This flange joins the stem of a robot crash joint to its tool plate. Depths count from the stem's shoulder, which is 22 mm across.

The stem has a tenon, 17.03 × 16.03 mm with 2.5 mm corners and 7.7 mm long, turned 45°, with an M10 thread in its end. The tool plate meets the flange 12 mm down. Four M8 screws come up through the plate on a 36 mm circle, from 0°, and reach 11.7 mm into the flange. Two 10 × 20 mm dowels, at 45° and 225° on that circle, must stand 8 mm into the plate. In the plate's middle there is a pocket, 17 mm wide and 7.8 mm deep, for a low M10 head 16 mm across and 6 mm high.

Around it is a 62 mm bore, in which it tilts 7° about a point 16.9 mm above the shoulder. It passes 160 N m of twist, 80 N m of tilt and 4.5 kN of pull. 400 a year.

Short M8 threads and a tight mortise under 160 N m call for steel: 42CrMo4, tempered, turned and parted off. Mortise and dowel holes are made in one set-up, so that the tool stays aligned with the stem.

The flange is 52 mm across, which leaves 3 mm of metal outside the dowel holes and still clears the bore when tilted. The mortise, 17 by 16 by 8 mm, presses onto the tenon. Its flats face the dowels, 4.5 mm away, and its corners face the screws.

Under it remain 4 mm plus a 1.5 mm boss, 5.5 mm in all, for the M10 head. The 16.8 mm boss also pilots the plate. The dowels share the twist: 160 N m / 36 mm = 4.4 kN each, or 57 MPa in shear.

The model, in CadQuery:

```python
"""Stem flange, from its face on the tool plate (z = 0) upward to the stem's shoulder (z = 12)."""

from math import hypot

import cadquery as cq

EDGE = 0.3
CHAMFER = 0.5
LEAD_IN = 1
CLEARANCE = {3: 3.4, 6: 6.6, 8: 9, 10: 11}
PRESS = 0.03  # interference of the dowels and the tenon
DOWEL_ANGLE = 45
HEAD_ROOM_D = 17
STEM_CIRCLE_D = 36
PLATE_SCREW = 8
PLATE_SCREWS = 4
FOOT_D, FOOT_T = 52, 12
BOSS_D, BOSS_H = HEAD_ROOM_D - 0.2, 1.5  # under the head of the stem's screw, and a pilot for the plate
MORTISE_L, MORTISE_W, MORTISE_CORNER, MORTISE_DEPTH = 17, 16, 2.5, 8
STEM_DOWEL_D = 10
STEM_SCREW = 10


def on_stem_circle(edge):
    """Whether an edge is the rim of a screw or dowel hole."""
    center = edge.Center()
    return edge.geomType() == "CIRCLE" and abs(hypot(center.x, center.y) - STEM_CIRCLE_D / 2) < 0.01


boss = cq.Workplane("XY").circle(BOSS_D / 2).extrude(-BOSS_H).faces("<Z").edges().chamfer(EDGE)

mortise = (
    cq.Workplane("XY", origin=(0, 0, FOOT_T))
    .rect(MORTISE_L, MORTISE_W)
    .extrude(-MORTISE_DEPTH)
    .edges("|Z")
    .fillet(MORTISE_CORNER)
    .rotate((0, 0, 0), (0, 0, 1), DOWEL_ANGLE)
)

flange = (
    cq.Workplane("XY")
    .circle(FOOT_D / 2)
    .extrude(FOOT_T)
    .faces("<Z").edges().chamfer(CHAMFER)
    .faces(">Z").edges().chamfer(LEAD_IN)
    .union(boss)
    .faces(">Z").workplane(origin=(0, 0, 0))
    .hole(CLEARANCE[STEM_SCREW])
    .cut(mortise)
    .faces(">Z").edges("%LINE").chamfer(EDGE)
)

flange = (
    flange.faces(">Z").workplane(origin=(0, 0, 0))
    .polarArray(STEM_CIRCLE_D / 2, 0, 360, PLATE_SCREWS)
    .hole(PLATE_SCREW)
    .faces(">Z").workplane(origin=(0, 0, 0))
    .polarArray(STEM_CIRCLE_D / 2, DOWEL_ANGLE, 360, 2)
    .hole(STEM_DOWEL_D - PRESS)
    .edges().filter(on_stem_circle).chamfer(EDGE)
)

result = flange
```
